Needed: 300 a year of the housing that holds a drone's camera and tilts it by servo. Datum: the tilt axis at the camera's middle; x along the lens, z along the axis towards the idle end. Sizes in mm.

- Camera: 19 × 19, x −2 to 11; lens 15.6 across. M2 threads in both sides at x 6, ±4 across. It slides in from +z.
- Its 2 mm cable leaves backwards in a rubber sleeve 4 across and 4 long, and may not bend under 6 radius as the housing tilts.
- End cap, from +z: back face at z 12.1, 33 across, with a key 19 wide and the other half of the cable's grip.
- Servo horn, from −z: hub 7 across and 4.1 high, two arms 1.5 thick tapering from 5 to 4, holes 12 from the axis. Its inner face lies at z −11.7.
- Fixed cheek at z −16.1.

Servo stall is 0.18 N·m; knocks reach 50 N.

Camera, cable and cap enter from one end, so the drum prints standing on the other, in PETG, without supports. It is 33 mm across to match the cap and 27.4 long, which leaves 0.6 to the cheek.

The closed end is 6 thick. The horn's pocket takes 3.8 of that, with 0.1 of play a side to centre it. Only 2.2 remains behind the hub, too little for a screw. So the arms lie across the lens, and their 1.7 × 6 screws run 4.5 deep into the solid walls beside the camera. At stall each carries 180/24 = 7.5 N.

The camera's pocket is 19.4 wide, and a slot of the same width lets the lens slide in. The rear is open for air and cable. A lower jaw there has a 3.6 groove that squeezes the rubber sleeve. Behind it, two curved walls of 6 radius hold the cable's centre at 7.

CAD program (build123d, mm):

```python
"""Drum."""

import math
from build123d import *

WIDTH = 48
NOSE_R = 16.5
RIGHT_CHEEK = 4
LEFT_CHEEK = 13
FORK_RIGHT = RIGHT_CHEEK - WIDTH / 2
FORK_LEFT = WIDTH / 2 - LEFT_CHEEK
LEAD_IN = 0.4  # chamfer at mouths and at edges on the printer's bed
PRINT_PLAY = 0.2  # a side, round a bought part in a printed pocket
SERVO_OUT = 11.6  # stands out of the left cheek
SERVO_BASE = -18
SERVO_COLLAR = 6
SERVO_SEAT_Y = WIDTH / 2 + SERVO_OUT + SERVO_BASE
SPLINE_TOP = SERVO_COLLAR + 3.6
HORN_HUB = 7
HORN_ROOT = 5
HORN_TIP = 4
HORN_ARM = 12  # axis to the outer hole of each arm
HORN_T = 1.5
HORN_H = 4.1
HORN_SOCKET = 3.1
HORN_END = 0.4  # clear over the spline's tip, so that only the pivot sets the drum's end float
HORN_TOP = SPLINE_TOP + HORN_END + HORN_H - HORN_SOCKET
HORN_LEAN = math.degrees(math.asin((HORN_ROOT - HORN_TIP) / 2 / HORN_ARM))
HORN_ANGLE = 90  # from the lens; its screws go into the solid walls either side of the camera
HORN_SCREW = (1.7, 6)  # thread-forming
CAMERA = 19
CAMERA_Y = -5.1
CAMERA_FRONT = 11
CAMERA_BACK = -2
CAMERA_SCREWS = [(6, -4), (6, 4)]  # along the lens and across it, in each side
CAMERA_CABLE = 2
CABLE_SLEEVE_L = 4
GRIP_D = 3.6  # squeezes the sleeve's wall by a fifth
GRIP_W = 7  # of the two jaws behind the camera
GRIP_OPEN = 0.3  # each jaw stops this short of the cable's centre, so that they never meet
GRIP_FRONT = CAMERA_BACK - PRINT_PLAY
GRIP_REAR = CAMERA_BACK - CABLE_SLEEVE_L
GUIDE_R = 6  # two curved walls behind the jaws; on them the cable bends at 3.5 diameters
GUIDE_T = 2
GUIDE_ARC = 135  # degrees
GUIDE_X = GRIP_REAR - PRINT_PLAY
GUIDE_Y = CAMERA_CABLE / 2 + PRINT_PLAY + GUIDE_R
RIGHT_GAP = 0.4  # set by the pivot sleeve's flange
LEFT_GAP = 0.6  # takes up the errors of the three prints
DRUM_LEFT = CAMERA_Y - FORK_LEFT + LEFT_GAP
CAP_FACE = CAMERA_Y - FORK_RIGHT - RIGHT_GAP
CAP_T = 2.4
CAP_BACK = CAP_FACE - CAP_T
CAP_SEAM = 0.2  # stays open, so that the cap's screws clamp its spigot on the camera
DRUM_RIGHT = CAP_BACK - CAP_SEAM
POCKET = CAMERA + 2 * PRINT_PLAY
POCKET_FRONT = CAMERA_FRONT + PRINT_PLAY
POCKET_REAR = -4.5  # behind this the drum is open between its two ends, for cable and air
POCKET_LIP = 3  # its side walls end round
HORN_FLOOR = CAMERA_Y - SERVO_SEAT_Y + HORN_TOP
HORN_PLAY = 0.1  # a side; the pocket centres the horn
HORN_PILOT = 1.3
HORN_PILOT_DEPTH = HORN_SCREW[1] - HORN_T + 1
HORN_PILOTS = [(0, side * HORN_ARM) for side in (-1, 1)]
SCREW_SEAT = CAP_FACE - 0.2  # heads of the camera's screws, either side of its middle
M2_CLEAR = 2.4
M2_SINK = 4.6
ON_BASE = (Align.CENTER, Align.CENTER, Align.MIN)


def horn_outline(play=0):
    """Hub and tapered arms of the servo's double horn, the arms along x."""
    root, tip = HORN_ROOT / 2 + play, HORN_TIP / 2 + play
    s, c = math.sin(math.radians(HORN_LEAN)), math.cos(math.radians(HORN_LEAN))
    with BuildSketch(mode=Mode.PRIVATE) as outline:
        Circle(HORN_HUB / 2 + play)
        with PolarLocations(0, 2):
            Polygon((root * s, -root * c), (HORN_ARM + tip * s, -tip * c), (HORN_ARM + tip * s, tip * c), (root * s, root * c), align=None)
        with PolarLocations(HORN_ARM, 2):
            Circle(tip)
    return outline.sketch


with BuildPart() as drum:
    with Locations((0, 0, DRUM_LEFT)):
        Cylinder(NOSE_R, DRUM_RIGHT - DRUM_LEFT, align=ON_BASE)

    # The horn lies in a close pocket, and a screw through each arm holds it flat on the pocket's floor
    with BuildSketch(Plane.XY.offset(DRUM_LEFT)):
        add(horn_outline(HORN_PLAY), rotation=HORN_ANGLE)
    extrude(amount=HORN_FLOOR - DRUM_LEFT, mode=Mode.SUBTRACT)
    chamfer(drum.faces().sort_by(Axis.Z)[0].edges(), LEAD_IN)
    with Locations(*[(x, y, HORN_FLOOR) for x, y in HORN_PILOTS]):
        Cylinder(HORN_PILOT / 2, HORN_PILOT_DEPTH, align=ON_BASE, mode=Mode.SUBTRACT)

    # Pocket for the 19 x 19 camera, open to the right end and to the whole rear
    with BuildSketch(Plane.XY.offset(-CAMERA / 2)):
        with Locations((POCKET_FRONT, 0)):
            Rectangle(2 * NOSE_R, POCKET, align=(Align.MAX, Align.CENTER))
        with Locations((POCKET_REAR, 0)):
            Rectangle(NOSE_R, 2 * NOSE_R, align=(Align.MAX, Align.CENTER))
    extrude(amount=DRUM_RIGHT + CAMERA / 2, mode=Mode.SUBTRACT)
    fillet(drum.edges().filter_by(Axis.Z).filter_by_position(Axis.X, POCKET_REAR - 0.1, POCKET_REAR + 0.1), POCKET_LIP)

    # Lens opening, and the slot along which the lens slides in
    with BuildSketch(Plane.YZ):
        Circle(POCKET / 2)
        Rectangle(POCKET, DRUM_RIGHT, align=(Align.CENTER, Align.MIN))
    extrude(amount=NOSE_R, mode=Mode.SUBTRACT)
    with BuildSketch(Plane.YZ):  # lead-in for the camera and the cap
        with Locations((0, DRUM_RIGHT)):
            Trapezoid(POCKET + 2 * LEAD_IN, 2 * LEAD_IN, 45, rotation=180, align=(Align.CENTER, Align.MIN))
    extrude(amount=NOSE_R, both=True, mode=Mode.SUBTRACT)

    # The cable's two guides open like a bell in the plane of the tilt; air passes behind them to the camera's back
    with BuildSketch(Plane.XY.offset(-CAMERA / 2)):
        for side in (-1, 1):
            with BuildLine() as middle:
                CenterArc((GUIDE_X, side * GUIDE_Y), GUIDE_R - GUIDE_T / 2, -90 * side, -GUIDE_ARC * side)
            SlotArc(middle.edge(), GUIDE_T)
        with Locations((GUIDE_X, 0)):
            Rectangle(NOSE_R, 2 * NOSE_R, align=(Align.MIN, Align.CENTER), mode=Mode.SUBTRACT)
    extrude(amount=DRUM_RIGHT + CAMERA / 2)
    chamfer(drum.edges().group_by(Axis.Z)[-1].filter_by_position(Axis.X, -NOSE_R, GUIDE_X - LEAD_IN), LEAD_IN)

    # Lower jaw for the cable's sleeve
    with Locations((GUIDE_X, 0, -CAMERA / 2)):
        Box(GRIP_FRONT - GUIDE_X, GRIP_W, CAMERA / 2 - GRIP_OPEN, align=(Align.MIN, Align.CENTER, Align.MIN))
    chamfer(drum.edges(Select.LAST).filter_by(Axis.Y).group_by(Axis.Z)[-1].sort_by(Axis.X)[-1], LEAD_IN)
    with BuildSketch(Plane.YZ.offset(GUIDE_X)):
        Circle(GRIP_D / 2)
    extrude(amount=GRIP_FRONT - GUIDE_X, mode=Mode.SUBTRACT)

    # The camera's left screws
    with Locations(*[Location((x, y, -SCREW_SEAT), (180, 0, 0)) for x, y in CAMERA_SCREWS]):
        CounterSinkHole(M2_CLEAR / 2, M2_SINK / 2, SCREW_SEAT, 90)

result = drum.part
```
